- Carries eight parallel sheet-metal chutes side by side between two upright plates, and fixes their pitch.
- The chutes are 1.5 mm stainless channels, each 44.6 mm wide at 45 mm pitch, with flat undersides in one plane. They slope at 50 degrees; this part crosses under them at right angles and holds them for good.
- The plates' inner faces are 380 mm apart. Each has two 5.5 mm holes for M5 screws, 20 mm apart along the slope and 20.5 mm below the chutes' undersides.
- Chutes and sticks weigh about 5 kg, shared by two of these parts.
- The screws go in from outside the plates; their lock nuts, on the legs' inner faces, must be reachable from below.
- Yearly need: 80. Food room, wiped clean.

Spot welding needs a flat face of similar metal against the chutes, and the plates need a face to screw to. One folded strip of 304 gives both: a flat web under the chutes and a leg turned down at each end.

The web is 380 mm over the legs, to fit between the plates, and 40 mm wide, which leaves room for two screws 20 mm apart in each leg. The legs reach 30.5 mm below the chutes, 10 mm past the screw centres.

Half of 5 kg, square to a 50 degree slope, is 16 N. Over 380 mm that bends the 40 x 3 mm web with 0.75 N m, or 13 MPa. The blank is laser-cut with its 5.5 mm holes and folded twice, with no tooling.

The part in CadQuery (millimetres):

```python
"""Lane tie; x runs from plate to plate and y along the slope.

z = 0 is the top of the chutes' 1.5 mm floor, so their undersides, and the web's upper face, lie at z = -1.5.
"""

import cadquery as cq

CLEAR = {3: 3.4, 4: 4.5, 5: 5.5, 6: 6.6, 8: 9, 10: 11}
SHEET = 1.5
HEAD_IN = 190
TIE_W = 40
TIE_T = 3
TIE_SCREWS = [(-10, -22), (10, -22)]


def rounded_block(length, height, radius):
    """A block standing on z = -32, with its two upper edges along y rounded."""
    return (
        cq.Workplane("XY", origin=(0, 0, -32))
        .box(length, TIE_W, height, centered=(True, True, False))
        .edges("|Y and >Z")
        .fillet(radius)
    )


height = 32 - SHEET
outside = rounded_block(2 * HEAD_IN, height, 4 + TIE_T)
inside = rounded_block(2 * (HEAD_IN - TIE_T), height - TIE_T, 4)
screws = cq.Workplane("YZ").pushPoints(TIE_SCREWS).circle(CLEAR[5] / 2).extrude(HEAD_IN, both=True)

result = outside.cut(inside).cut(screws)
```
